A drone's rotor arm enters the housing of its electronics bay through a notch in the 2 or 3 mm wall, and the gap round it must keep out dust and spray. The arm's section is 18 mm wide and 7 mm high, flush with the housing's rim. Beneath it runs a cable, three motor wires in a 5 mm braided sleeve, centred 6.5 mm to one side of the arm's middle and 10.5 mm below the rim. The notch leaves 2.1 mm round both. Arm and cable are lowered in from above, the cable with its plug already on, and a deck then closes the top. Four are used in each drone, two of them at mirrored notches; 400 a year.

Because the arm drops in from above, the seal is a U that lines the notch and stays open at the rim. Closed-cell foam takes up the play of arm and notch. It is 3 mm thick in the 2.1 mm gap: 0.45 mm of squeeze from each side, or 30 %. The slot for the arm is therefore 17.1 mm wide and the hole for the sleeve 4.1 mm.

The plug can't be threaded through that hole, so a 0.2 mm slit joins it to the arm's slot. The cable is laid in through the slit, and the arm then closes it from above.

The foam seals only the outside of the sleeve. Left open, the braid would let spray and dust creep into the bay through it and between the three wires. Before the cable is laid in, the sleeve is therefore filled with soft silicone sealant over 10 mm, the seal's 4 mm and 3 mm to each side. The sealant is worked through the braid and in between the wires, wiped flush at 5 mm and left to cure. It doesn't bond to the wires' PTFE, but it is cast close round each of them and leaves no open way.

The seal is 4 mm deep along the arm, 1 or 2 mm more than the wall, so the wall's whole edge meets foam even if the seal is set a little off. Its adhesive holds only on that edge, which is 2 or 3 mm wide. Cut flat by laser, the same piece turned over fits the mirrored notches.

CAD program (CadQuery, mm):

```python
"""Arm seal. Lines a notch of the housing, and is slit for the phase lead"""

import cadquery as cq

CAGE_T = 2
RING_Z = 60
POST_LENGTH = 42
RING_TOP = RING_Z + CAGE_T
GUARD_Z = RING_TOP + POST_LENGTH
GUARD_TOP = GUARD_Z + CAGE_T
ARM_W = 18
ARM_T = 5
ARM_Z = GUARD_Z - ARM_T
ARM_SEAL_ROOM = 2.1
ARM_SEAL_T = 4
ARM_SEAL_SQUEEZE = 0.45
PHASE_D = 5  # braided sleeve, filled with silicone sealant where it passes the seal
PHASE_WAY = (6.5, ARM_Z - 3.5)


def arm_notch(gap):
    """A line that far round an arm and its phase lead; x across the arm, y up from the housing's rim."""
    x, y = PHASE_WAY[0], PHASE_WAY[1] - GUARD_TOP
    side = ARM_W / 2 + gap
    bottom = ARM_Z - GUARD_TOP - gap
    r = PHASE_D / 2 + gap
    return (
        cq.Workplane("XY")
        .moveTo(-side, 0)
        .lineTo(-side, bottom)
        .lineTo(x - r, bottom)
        .lineTo(x - r, y)
        .threePointArc((x, y - r), (x + r, y))
        .lineTo(side, 0)
        .close()
    )


arm = GUARD_TOP - ARM_Z
phase = (PHASE_WAY[0], PHASE_WAY[1] - GUARD_TOP)

seal = arm_notch(ARM_SEAL_ROOM + ARM_SEAL_SQUEEZE).extrude(ARM_SEAL_T)
arm_opening = (
    cq.Workplane("XY")
    .center(0, ARM_SEAL_SQUEEZE)
    .rect(ARM_W - 2 * ARM_SEAL_SQUEEZE, 2 * arm)
    .extrude(ARM_SEAL_T)
)
phase_hole = cq.Workplane("XY").center(*phase).circle(PHASE_D / 2 - ARM_SEAL_SQUEEZE).extrude(ARM_SEAL_T)
slit = cq.Workplane("XY").center(phase[0], phase[1] + PHASE_D / 2).rect(0.2, PHASE_D).extrude(ARM_SEAL_T)

result = seal.cut(arm_opening).cut(phase_hole).cut(slit)
```
